A sliding clamp arm runs on a flat bed at the back of a welded carriage. The carriage is too narrow for it, so the bed has to go on sideways. Design that extension; it is used left and right, 60 a year.

Datum: the machine's middle, the arm's centre height and the finished bed plane. The carriage's rear plate is 8 mm thick, and its outside corner is rounded at 20 mm, with the side 124 mm from the middle. A box wall's inner face stands at 160 mm. Raw faces stand 1 mm above the finished plane. The arm slides on strips, 1.5 mm above that plane, and leaves through a cut-out in the wall, which is 117 mm high and starts 1 mm below the plane.

The arm's guide sits on the bed from 37 to 157 mm out. It is 134 mm high, with corners rounded at 8 mm, and has M8 screws at 144 mm, 60 mm above and below centre. Pad screws in front, at 142 mm and 20 mm above and below, are driven from behind through this part.

The arm presses with up to 1,500 N, or pulls the guide's two outer screws with about 10 kN.

The extension must end up in one plane with the carriage's bed, so it is welded in first and both are milled together. I cut it from 8 mm S235, the same thickness as the carriage plate.

It is 40 mm wide, from 120 to 160 mm out, and 136 mm high. The inner edge meets the carriage where its corner rounds away, and that hollow takes the weld. The outer edge is welded to the box wall, so the plate is held at both sides. The 10 kN pull then bends it with 10,000 N × 9.6 mm / 750 mm³ = 128 N/mm² through the holes, below the yield at 235.

Milling takes off 1 mm but stops 2 mm short of the wall, so the cutter doesn't touch it. The ridge left there is 1 mm high and stays 0.5 mm clear of the arm. It leaves corners of 9 mm radius, which the guide's rounded corners clear.

Two M8 threads take the guide's outer screws. Two 14 mm holes let the driver through to the pad screws.

The part in CadQuery (millimetres):

```python
"""Bed wing."""

import cadquery as cq

SKIM = 1  # milled off a seat after welding
SEAT_RUN_OUT = 9
CARRIAGE_T = 8
CARRIAGE_REAR = 262
BED_Y = CARRIAGE_REAR - SKIM  # the finished bed plane
WING_X, WING_HOLES = 120, [(142, 20), (142, -20)]  # the bed goes on to the sides of the head box
BED_X = 158
HEAD_X = 164
HEAD_T = 4
ARM_GUIDE_H = 134
ARM_GUIDE_SCREWS = [(x, z) for x in (50, 144) for z in (60, -60)]
WING_H = ARM_GUIDE_H + 2


def make_bed_wing():
    """Welded to the carriage from behind, and to the wall from the front before the box is closed; its seat has the cutter's round corners.

    y runs to the rear, and the finished bed plane is at y = 261.
    """
    seat = (
        cq.Workplane("XZ", origin=(0, CARRIAGE_REAR, 0))
        .rect(2 * BED_X, WING_H + 0.4)
        .extrude(SKIM)
        .edges("|Y")
        .fillet(SEAT_RUN_OUT)
    )
    screw_holes = (
        cq.Workplane("XZ", origin=(0, BED_Y, 0))
        .pushPoints(ARM_GUIDE_SCREWS[2:])
        .circle(8 / 2)
        .extrude(CARRIAGE_T)
    )
    # for the driver of the back pad's screws
    driver_holes = (
        cq.Workplane("XZ", origin=(0, BED_Y, 0))
        .pushPoints(WING_HOLES)
        .circle(14 / 2)
        .extrude(CARRIAGE_T)
    )
    return (
        cq.Workplane("XY", origin=(WING_X, CARRIAGE_REAR - CARRIAGE_T, 0))
        .box(HEAD_X - HEAD_T - WING_X, CARRIAGE_T, WING_H, centered=(False, False, True))
        .cut(seat)
        .cut(screw_holes)
        .cut(driver_holes)
    )


result = make_bed_wing()
```
